- Job: the foot of a weld head's long frame; it joins two end plates and carries a central rib.
- Datum: front end, centreline, top face.
- End plates: 1,390.6 mm apart. Each has M6 screws at 25 and 75 mm either side of centre, entering 11 mm, and a 6 mm dowel on centre, entering 12 mm. All lie 9.5 mm below the top face.
- Rib: 12.7 mm wide, on the centreline, with 23 M5 threads 14 mm deep. The first is 80.9 mm from the front, the pitch 55.8 mm.
- Load: 550 N m of bending at the front end, when the head works level with its carriage at the rear; assume this piece may have to carry it alone.
- A motor passes 3 mm above the top face, so nothing may stand up there.
- Mass: 10 kg at most.
- Workshop air, some spatter and water.
- 12 a year.

Length and hole positions are given; stiffness and mass are the designer's to balance. I use 6061-T6 flat bar, 177.8 × 19.05 mm, sawn and then milled at the ends. The thickness leaves 6.5 mm of metal on each side of the M6 end threads.

A solid plate would weigh 12.7 kg. Sixteen windows of 125 × 46 mm remove 4.6 kg. They stand in two rows and leave a 44 mm strip under the rib and about 21 mm at each edge. At a window and a screw counterbore, some 76 mm of width remains: 550,000 / (76 × 19.05² / 6) = 120 MPa, half the alloy's yield of about 240 MPa.

The windows' 12 mm corners suit a stout cutter. The rib screws enter from below, with their heads sunk 5.5 mm, so the top face stays clear for the motor. The end threads and dowel holes are drilled in a jig.

The model, in build123d:

```python
"""Base plate."""

import math
from build123d import *

INCH = 25.4
PX, MX, PY, MY, PZ, MZ = (Vector(v) for v in ((1, 0, 0), (-1, 0, 0), (0, 1, 0), (0, -1, 0), (0, 0, 1), (0, 0, -1)))
CUT = Mode.SUBTRACT
LEAD_IN, TIGHT = 0.5, 0.02  # chamfer of a seat; how far under size a dowel's press hole is reamed
METRIC = {2: (0.4, 2.4, 4.4, 3.8, 1.5), 3: (0.5, 3.4, 6.2, 5.5, 2.5), 4: (0.7, 4.5, 8, 7, 3), 5: (0.8, 5.5, 9.5, 8.5, 4), 6: (1, 6.6, 11, 10, 5),
          8: (1.25, 9, 14.5, 13, 6), 10: (1.5, 11, 17.5, 16, 8), 12: (1.75, 13.5, 20, 18, 10)}
BASE_T, BASE_HALF = 0.75 * INCH, 3.5 * INCH
END_T = INCH
REAR_X = 1416
SPAN = REAR_X - END_T
RIB_PITCH = 55.8
RIB_FIRST = 53
RIB_HOLES = 24
WINDOW, WINDOW_Y, WINDOW_FIRST, WINDOWS = (125, 46), 45, 109, 8
RIB_SCREWS = [RIB_FIRST + RIB_PITCH * (k + 0.5) for k in range(RIB_HOLES - 1)]  # one midway between each two of the rib's round holes, so that rib and base bend as one beam
BASE_SCREWS = (-75, -25, 25, 75)


def block(x, y, z, mode=Mode.ADD):
    """A box between two values on each axis."""
    with Locations(tuple(sum(r) / 2 for r in (x, y, z))):
        Box(*(abs(r[1] - r[0]) for r in (x, y, z)), mode=mode)


def make_holes(kind, points, along, d, depth, through, head=0.0):
    """Holes that enter at points and run along a direction; for screws, d is the thread."""
    pitch, free, counterbore = METRIC.get(d, (0, 0, 0))[:3]
    point = lambda size, s: [(size, s), (0, s + (0 if through else 0.3 * size))]
    section = {"clear": ([(counterbore, 0), (counterbore, head), (free, head)] if head else [(free, 0)]) + point(free, depth),
               "sink": [(2.24 * d, 0), (free, (2.24 * d - free) / 2)] + point(free, depth),
               "tap": [(d, 0)] + (point(d, depth) if through else [(d, depth), (d - pitch, depth)] + point(d - pitch, depth + 2 * pitch)),
               "bore": [(d + 2 * LEAD_IN, 0), (d, LEAD_IN)] + (point(d, depth) if d < 7 else [(d, depth), (0, depth)]),
               "flat": [(d, 0), (d, depth), (0, depth)],
               "eased": [(d + 2 * LEAD_IN, 0), (d, LEAD_IN)] + point(d, depth),
               "funnel": [(head, 0), (d, (head - d) / 2 / math.tan(math.radians(30)))] + point(d, depth),
               "drill": [(d, 0)] + point(d, depth)}[kind]
    tool = Solid.revolve(Face(Wire.make_polygon([(size / 2, 0, s) for size, s in [(0, 0)] + section])), 360, Axis.Z)
    add([Plane(p, z_dir=along) * tool for p in points], mode=CUT)


def clearance(points, along, thread, wall, head=0.0):
    make_holes("clear", points, along, thread, wall, True, head)


def tapped(points, along, thread, depth, through=False):
    make_holes("tap", points, along, thread, depth, through)


def bored(points, along, d, depth, through=False):
    """A reamed or bored H7 seat with a lead-in."""
    make_holes("bore", points, along, d, depth, through)


with BuildPart() as base:
    block((0, SPAN), (-BASE_HALF, BASE_HALF), (-BASE_T, 0))
    with BuildSketch():
        with Locations((WINDOW_FIRST + 3 * RIB_PITCH * (WINDOWS - 1) / 2, 0)):
            with GridLocations(3 * RIB_PITCH, 2 * WINDOW_Y, WINDOWS, 2):
                RectangleRounded(*WINDOW, 12)
    extrude(amount=-BASE_T, mode=CUT)
    clearance([(x, 0, -BASE_T) for x in RIB_SCREWS], PZ, 5, BASE_T, 5.5)
    for x, along in ((0, PX), (SPAN, MX)):
        tapped([(x, y, -BASE_T / 2) for y in BASE_SCREWS], along, 6, 15)
        bored([(x, 0, -BASE_T / 2)], along, 6 - TIGHT, 13)

result = base.part
```
